This piece holds a robot joint's motor behind its strain wave gear. 800 a year. Heights are from the gear's rear face, toward the motor.

- Gear: ring groove in its rear face, 86 mm inside and 96 H6 outside, 2.5 mm deep, for centring. Twelve M5 screws on 125 mm, from 15°, pass gear and case into the housing's ledge at 7 mm. Housing bore 138 mm, ledge bore 116 mm.
- The wave generator turns flush with the gear's face, up to 79 mm across.
- Shaft seal 42 × 4 mm, at 1 to 5 mm.
- Front bearing 35 × 47 × 7 mm, at 6.5 to 13.5 mm. It must slide, on a wave washer 1.5 mm high.
- Stator 102 mm, bonded, at 17.5 to 52.5 mm; windings 5 mm beyond each end.
- Rear flange: 102.13 mm pilot, face at 62.5 mm, six M3 on 108.5 mm from 30°.
- Bearing seats in line with the gear within 0.01 mm.
- Up to 600 N m passes from gear to housing. The motor's heat must get out.

Alignment rules this piece: gear pilot, bearing seat and stator bore must share one axis. It is turned from 6061, which also leads the heat out, with all seats cut in one chucking.

A 96.02 mm pilot centres the case in the gear. The 137.6 mm flange floats in the 138 mm housing, so the housing cannot pull it off centre. The flange is 7 mm thick and clamped between gear and ledge. To pass 600 N m by friction of 0.15, each screw must press with 600 / (12 × 0.0625 × 0.15) = 5.3 kN.

Inside the pilot the face is set back 1 mm, clear of the wave generator. Seal, washer and bearing sit in one stepped bore.

The barrel is 115 mm outside and 102.1 mm inside, which leaves 0.05 mm round the stator for adhesive. The stator stands on a ledge 1 mm wide. The 6.45 mm wall takes the rear flange's M3 threads, with 1.7 mm left toward the bore.

The model, in build123d:

```python
"""Motor case 32. z = 0 is the housing's rim and z runs toward the motor; the gear's rear face, from which the brief counts, is at z = 37."""

from dataclasses import dataclass
from math import dist
from typing import NamedTuple
from build123d import *

PITCH = {2: 0.4, 3: 0.5, 4: 0.7, 5: 0.8, 6: 1.0, 8: 1.25}
CLEAR = {2: 2.4, 3: 3.4, 4: 4.5, 5: 5.5, 6: 6.6, 8: 9}
BAND_STRETCH = 1.2
BOND = 0.1
GEAR_PILOT_FIT = 0.02  # k6 in the circular spline's H6 bore
RETAINER_GAP = 0.03  # for retaining compound
LEAD_IN = 0.5
OUTPUT_Z = -7
GAP = 2
BAND_T = 1.5
RECESS_H = 1
GEAR_PILOT_H = 2
CASE_PILOT_H = 3.5
LEAD_ROOM = 1.5  # between the winding and the rear flange
CIRCLIP_T = 1
CIRCLIP_GROOVE = 1.1
SNAP_RING_PLAY = 0.05
SNAP_RING_ROOM = 2.5  # its groove and the land behind it
OUTPUT_RING_T = 1.6
RING_SETTING = 1.5  # the output encoder's ring slides this far each way on the tube, for its gap to be set
READ_GAP = 1
READER_T = 3
PLATE_T = 3
BOARD_T = 1.6
SHORT_PILLAR = 5
CASE_SCREW_ANGLE = 30
CAP_SEAM = 0.8
CORD = 2.5  # the cap's O-ring, squeezed radially by a fifth
GLAND_W = 2


@dataclass(eq=False)
class Joint:
    """The sizes of one joint module. Screws are (thread, length, count). Gears, motors and torques are sized for the arm's load"""

    size: int  # of the strain wave gear
    ratio: int
    rated: int  # N m: the motor's torque x ratio x 0.8, within the gear's permitted mean
    peak: int  # as the driver limits it, for two seconds
    speed: int
    housing_d: float
    wall: float
    branch_z: float
    rim_w: float  # the cap's rim
    spigot_d: float
    spigot_h: float
    spigot_screws: tuple
    output_pcd: float
    output_screws: tuple
    gear_d: float
    gear_pcd: float
    gear_screws: tuple
    ring_d: float
    ring_h: float
    roller_d: float
    race_w: float
    cup_d: float
    spline_h: float
    case_d: float
    case_flange: float
    case_screws: int
    ledge: float
    stator_d: float
    stator_bore: float
    stack: float
    winding: float
    slots: int
    bearing: tuple  # bore, outside, width
    preload: tuple  # the wave washer: fitted and free height, newtons as fitted
    seal: tuple  # outside, width
    nose_seal: tuple  # bore, outside, width
    tail_bearing: tuple  # bore, outside, width
    shaft_bore: float
    nose_d: float
    flats: float
    tube_body: float
    tube_bore: float
    back_t: float
    brake_d: float
    brake_h: float
    brake_pcd: float
    brake_screws: tuple
    lead_r: float
    lead_hole: float
    pillar_pcd: float
    post_flats: float
    encoder_d: float
    bundle_d: float
    board_d: float
    board_hole: float  # with its slit grommet out it passes the bus plugs, so that the board lifts off
    cap_pillar: float
    kit: str  # the two larger joints share encoders, plate and the outline of the driver

    def __post_init__(self):
        self.r = self.housing_d / 2
        self.seat_d = self.housing_d - 2 * BAND_T
        self.band_bore = self.seat_d - BAND_STRETCH
        self.screw_z = -(GAP + self.spigot_h + 0.5) / 2
        self.hub_d = self.nose_seal[1]
        self.tube_d = self.tail_bearing[0]
        self.tube_seat = self.tube_d + 2
        self.plate_bore = self.tail_bearing[1] + RETAINER_GAP
        self.gear_pilot = self.cup_d + 15
        self.nose_seal_z = OUTPUT_Z + self.race_w
        self.gland_d = self.housing_d - 2 * self.wall + CORD
        self.o_ring_bore = self.gland_d - GLAND_W - CORD
        self.rotor_seat = self.bearing[0] + 2.5
        self.case_pcd = (self.case_d + self.stator_d) / 2
        self.spline_z = OUTPUT_Z + self.ring_h
        self.case_z = self.spline_z + self.spline_h
        self.ledge_z = self.case_z + self.case_flange
        self.washer_z = self.case_z + RECESS_H + self.seal[1]
        self.front_z = self.washer_z + self.preload[0]
        self.rotor_z = self.washer_z + self.bearing[2] + self.winding + 0.5
        self.boss_z = self.rotor_z + self.stack + 1
        self.rear_z = self.boss_z + SNAP_RING_ROOM
        self.rear_top = self.rear_z + self.bearing[2]
        self.bore_groove = self.rear_z - CIRCLIP_T - SNAP_RING_PLAY
        self.shaft_groove = self.rear_top + CIRCLIP_T + SNAP_RING_PLAY - CIRCLIP_GROOVE
        self.case_bore = self.stator_d + BOND
        self.case_end = self.rotor_z + self.stack + self.winding + LEAD_ROOM + CASE_PILOT_H
        self.brake_z = self.case_end + self.back_t
        self.brake_top = self.brake_z + self.brake_h
        self.ring_top = self.brake_top + 6
        self.plate_z = self.ring_top + READ_GAP + READER_T
        self.plate_pillar = round(self.plate_z - self.brake_z)
        self.tube_step = self.ring_top - OUTPUT_RING_T - RING_SETTING
        self.tube_top = self.plate_z + PLATE_T + RING_SETTING
        self.board_z = self.plate_z + PLATE_T + SHORT_PILLAR
        self.cap_z = self.board_z + BOARD_T + self.cap_pillar
        self.length = self.cap_z - CAP_SEAM


LARGE = Joint(size=32, ratio=120, rated=280, peak=400, speed=120, housing_d=150, wall=5.5, branch_z=80, rim_w=9,
              spigot_d=137, spigot_h=15, spigot_screws=(5, 12, 16), output_pcd=68, output_screws=(6, 16, 16),
              gear_d=138, gear_pcd=125, gear_screws=(5, 30, 12), ring_d=115, ring_h=32, roller_d=100, race_w=16, cup_d=81, spline_h=12,
              case_d=115, case_flange=7, case_screws=6, ledge=11, stator_d=102, stator_bore=64, stack=35, winding=5, slots=18,
              bearing=(35, 47, 7), preload=(1.5, 3, 180), seal=(42, 4), nose_seal=(25, 32, 4), tail_bearing=(20, 27, 4), shaft_bore=22, nose_d=28, flats=26, tube_body=21, tube_bore=17, back_t=5,
              brake_d=70, brake_h=18, brake_pcd=62, brake_screws=(3, 22, 3), lead_r=44.5, lead_hole=8,
              pillar_pcd=80, post_flats=8, encoder_d=48, bundle_d=7, board_d=94, board_hole=19, cap_pillar=23, kit="large")
OVER = Rot(180, 0, 0)


def chamfered(points):
    """(diameter, z) corners; a third number is the chamfer of that corner."""
    out = []
    for before, p, after in zip([points[-1], *points], points, [*points[1:], points[0]]):
        for q in (before, after) if len(p) > 2 else ():
            f = p[2] / dist((p[0] / 2, p[1]), (q[0] / 2, q[1]))
            out.append((p[0] + (q[0] - p[0]) * f, p[1] + (q[1] - p[1]) * f))
        if len(p) == 2:
            out.append(p)
    return out


def section(points, at=Location()):
    """The half section of a round piece, from (diameter, z) corners."""
    return at * Face(Wire.make_polygon([(d / 2, 0, z) for d, z in chamfered(points)]))


def circle_of(pcd, count, z, start=0.0, down=False):
    """Places on a bolt circle; their z points out of the face."""
    return [Rot(0, 0, start + 360 * k / count) * Pos(pcd / 2, 0, z) * (OVER if down else Location()) for k in range(count)]


class Holes(NamedTuple):
    """Like holes. kind: drill, ream or tap; sink: countersink's diameter; counter: counterbore's diameter and depth."""

    at: list
    d: float
    depth: float
    kind: str = "drill"
    blind: bool = False
    sink: float = 0
    counter: tuple = ()
    fine: float = 0

    @property
    def pitch(self):
        return self.fine or PITCH[self.d]

    @property
    def drill_d(self):
        return self.d - self.pitch if self.kind == "tap" else self.d - 0.1 * (self.kind == "ream")

    @property
    def drill_depth(self):
        return self.depth + self.blind * (2.5 * self.pitch if self.kind == "tap" else 0.5 * (self.kind == "ream"))


def drill(patterns):
    """Cuts the holes in the piece that is being built."""
    for h in patterns:
        mouth = [(h.d, 0.3)]
        if h.sink:
            mouth = [(h.sink + 0.6, 0.3), (h.d, (h.d - h.sink) / 2)]
        if h.counter:
            mouth = [(h.counter[0], 0.3), (h.counter[0], -h.counter[1]), (h.d, -h.counter[1])]
        floor = [(0, -h.depth)]
        if h.blind:
            floor = [(h.drill_d, -h.depth), (h.drill_d, -h.drill_depth)] * (h.kind != "drill") + [(0, -h.drill_depth - 0.3 * h.drill_d)]
        with Locations(*h.at):
            add(Solid.revolve(section([(0, 0.3), *mouth, (h.d, -h.depth), *floor]), 360, Axis.Z), mode=Mode.SUBTRACT)


def motor_case_profile(j):
    """Its pilot centres it in the circular spline; in the housing it floats. The front bearing slides in its seat, on the wave washer."""
    rim, pilot, nose_z = j.gear_d - 0.4, j.gear_pilot + GEAR_PILOT_FIT, j.case_z - GEAR_PILOT_H
    floor, seat, stator = j.rotor_z - j.winding - 0.8, j.bearing[1], j.case_bore
    return [(j.seal[0], j.case_z + RECESS_H, LEAD_IN), (j.gear_pilot - 8, j.case_z + RECESS_H), (j.gear_pilot - 8, nose_z), (pilot, nose_z, 0.3), (pilot, j.case_z), (rim, j.case_z), (rim, j.ledge_z, LEAD_IN),
            (j.case_d, j.ledge_z), (j.case_d, j.case_end, LEAD_IN), (stator, j.case_end, LEAD_IN), (stator, j.rotor_z), (j.stator_d - 2, j.rotor_z), (j.stator_d - 2, floor),
            (seat, floor, 0.3), (seat, j.washer_z), (j.seal[0], j.washer_z)]


def motor_case_holes(j):
    m, _, count = j.gear_screws
    return [Holes(circle_of(j.case_pcd, j.case_screws, j.case_end, CASE_SCREW_ANGLE), 3, 7.5, "tap", blind=True),
            Holes(circle_of(j.gear_pcd, count, j.case_z, 180 / count, down=True), CLEAR[m], j.case_flange + 0.5)]


j = LARGE

with BuildPart() as case:
    revolve(section(motor_case_profile(j)), Axis.Z)
    drill(motor_case_holes(j))

result = case.part
```
